Four of these hold a drone's landing struts under its hub, 800 a year. The datum is the point where the strut's axis meets the hub's flat underside; the strut leans outward by 20 degrees. Four M3 screws, one of the inboard ones being a spacer's stud, come down through the hub at 13 mm fore and aft and 11 mm in and out.

The strut is a 20 mm tube that ends 8 mm from the datum along its axis, with a 3.4 mm hole running fore and aft, 16 mm from that end. In a hard landing on one side the floor pushes up with 147 N, 167 mm outboard. Struts get bent and must come out with hand tools.

The floor's push turns the socket about its outboard edge and pulls on the inboard screws: 147 x (167 - 16) / 27 mm is 822 N, or about 410 N for each of the two. So the pad is broad, 34 x 32 mm, and the metal is deepest on the inboard side.

That comes from the shape itself. The pad slopes by 20 degrees against a boss that stands in line with the strut, which makes a wedge. Its thick side has room for blind threads 7 mm deep; on the thin outboard side the threads run through.

The strut slides 32 mm into a 20.1 mm bore, and one cross bolt holds it, so a bent one comes out with a key and a spanner. Flats 23 mm apart give the bolt's head and nut a square seat. It is milled from 6061, with a tilted setting for the pad, and anodised.

The part in CadQuery (millimetres):

```python
"""Leg socket. The strut runs down the z axis; the pad that meets the hub slopes by the splay."""

import math
import cadquery as cq


def sin(angle):
    return math.sin(math.radians(angle))


def cos(angle):
    return math.cos(math.radians(angle))


def tan(angle):
    return math.tan(math.radians(angle))


def corners(x, y):
    return [(x, y), (-x, y), (-x, -y), (x, -y)]


M3 = 3
M3_CORE = 2.5
M3_CLEAR = 3.4
THREAD_DEPTH, RUN_ON = 6, 1.5  # blind threads, and the drill beyond them
LEAD_IN = 0.5
TUBE_PLAY = 0.1
SPLAY = 20
STRUT_D = 20
BOSS_D, BOSS_FLATS = 24, 23  # the boss round the strut, and across its flats
BOLT_FROM_END = 16  # cross bolts, from a strut's ends
WEDGE_W, WEDGE_L, WEDGE_T = 34, 32, 12  # leg socket's pad
LEG_FLOOR, LEG_MOUTH = 8, 40  # along the strut, from the hub's underside
LEG_SCREW_X, LEG_SCREW_Y = 13, 11
LEG_SCREWS = corners(LEG_SCREW_X, LEG_SCREW_Y)


def seat(d, depth, lead=LEAD_IN):
    """A flat-bottomed or through bore with a lead-in."""
    return (
        cq.Workplane("XZ")
        .polyline([(0, 0), (d / 2 + lead, 0), (d / 2, lead), (d / 2, depth), (0, depth)])
        .close()
        .revolve(360, (0, 0), (0, 1))
    )


def tapped(depth=THREAD_DEPTH):
    """A blind M3 thread."""
    end = depth + RUN_ON
    return (
        cq.Workplane("XZ")
        .polyline([
            (0, 0),
            (M3 / 2, 0),
            (M3 / 2, -depth),
            (M3_CORE / 2, -depth),
            (M3_CORE / 2, -end),
            (0, -end - M3_CORE / 2 / tan(70)),
        ])
        .close()
        .revolve(360, (0, 0), (0, 1))
    )


pad = cq.Plane(origin=(0, 0, 0), xDir=(1, 0, 0), normal=(0, sin(SPLAY), cos(SPLAY)))
underside = cq.Workplane("XY", origin=(0, 0, -WEDGE_T))

wedge = (
    cq.Workplane(pad)
    .placeSketch(cq.Sketch().rect(WEDGE_W, WEDGE_L).vertices().fillet(3))
    .extrude(-2 * WEDGE_T)
    .cut(underside.rect(2 * WEDGE_W, 2 * WEDGE_L).extrude(-2 * WEDGE_T))
)
boss = (
    underside.circle(BOSS_D / 2)
    .extrude(WEDGE_T - LEG_MOUTH)
    .intersect(underside.rect(BOSS_FLATS, 2 * BOSS_D).extrude(WEDGE_T - LEG_MOUTH))
)
cross_bolt = (
    cq.Workplane("YZ", origin=(-BOSS_D / 2, 0, -LEG_FLOOR - BOLT_FROM_END))
    .circle(M3_CLEAR / 2)
    .extrude(BOSS_D)
)

socket = (
    wedge.union(boss)
    .cut(seat(STRUT_D + TUBE_PLAY, LEG_MOUTH - LEG_FLOOR).translate((0, 0, -LEG_MOUTH)))
    .cut(cross_bolt)
)
for x, y in LEG_SCREWS:
    if y < 0:
        screw = tapped(THREAD_DEPTH + 1)
    else:
        screw = cq.Workplane("XY").circle(M3 / 2).extrude(-WEDGE_T)
    placed = screw.val().moved(pad.location * cq.Location((x, y, 0)))
    socket = socket.cut(cq.Workplane(obj=placed))

result = socket
```
